We need the wheel that drives the rubber track of a one-tonne demolition machine, 300 a year.

The belt has a pitch of 72 mm. Its inner face must run at 135 mm radius, level with the idler, and its cords lie 14 mm further out. Each link has an opening 38 mm long and 26 mm wide, right through the 18 mm belt.

The wheel bolts to a drive hub with a 150 mm spigot and eight M10 threads on a 176 mm circle. The hub's flange face lies 10 mm inboard of the belt's centre plane. Peak torque is 800 N m, both ways. It runs in mud, concrete grit and rubble, and nobody will lubricate it.

The cords run at 149 mm radius, and 2π × 149 / 72 gives 13 teeth. Grit decides the material: a flat wheel laser-cut from 450 HB wear plate needs no hardening afterwards.

The plate is 20 mm thick. That centres it on the belt and leaves 3 mm on each side in the 26 mm opening. The body is a 135 mm radius disc that carries the belt's inner face. Each tooth is 34 mm wide there, so it has 2 mm at each end of the 38 mm opening. It tapers to a rounded tip at 152 mm, which lets it enter and leave freely and keeps it 1 mm inside the belt's outer face.

If one tooth takes all the torque, it sees 800 / 0.149 = 5.4 kN. Acting 15 mm above the root, where the flanks meet the disc, that bends a 34 × 20 mm section by about 21 MPa, so wear governs and not strength.

The bore is 150.5 mm, to slip over the spigot. The eight 11 mm holes are drilled.

The part in FreeCAD (millimetres):

```python
"""Sprocket."""

import FreeCAD as App
import Part
from FreeCAD import Vector

SPROCKET_TEETH = 13
BELT_IN = 135
BELT_OUT = 153
SPROCKET_CIRCLE = 176
HUB_D = 150
SPROCKET_T = 20

ORIGIN = Vector(0, 0, 0)
Z = Vector(0, 0, 1)


def drill(shape, d, *centres):
    """Holes through the sprocket."""
    return shape.cut([Part.makeCylinder(d / 2, SPROCKET_T + 2, c - Z) for c in centres])


def circle_of(diameter, count):
    rim = Vector(diameter / 2, 0, 0)
    return [App.Rotation(Z, 360 * k / count).multVec(rim) for k in range(count)]


outline = Part.makePolygon([
    Vector(BELT_IN - 5, -19, 0),
    Vector(BELT_OUT - 1, -8, 0),
    Vector(BELT_OUT - 1, 8, 0),
    Vector(BELT_IN - 5, 19, 0),
    Vector(BELT_IN - 5, -19, 0),
])
tooth = Part.Face(outline).extrude(Vector(0, 0, SPROCKET_T))
tip_edges = [
    e for e in tooth.Edges
    if e.CenterOfMass.x > BELT_OUT - 2 and abs(e.CenterOfMass.z - SPROCKET_T / 2) < 1e-6
]
tooth = tooth.makeFillet(5, tip_edges)
teeth = [tooth.rotated(ORIGIN, Z, 360 * k / SPROCKET_TEETH) for k in range(SPROCKET_TEETH)]

wheel = Part.makeCylinder(BELT_IN, SPROCKET_T)
sprocket = wheel.multiFuse(teeth).removeSplitter()
sprocket = drill(sprocket, HUB_D + 0.5, ORIGIN)
sprocket = drill(sprocket, 11, *circle_of(SPROCKET_CIRCLE, 8))

result = sprocket
Part.show(result)
```
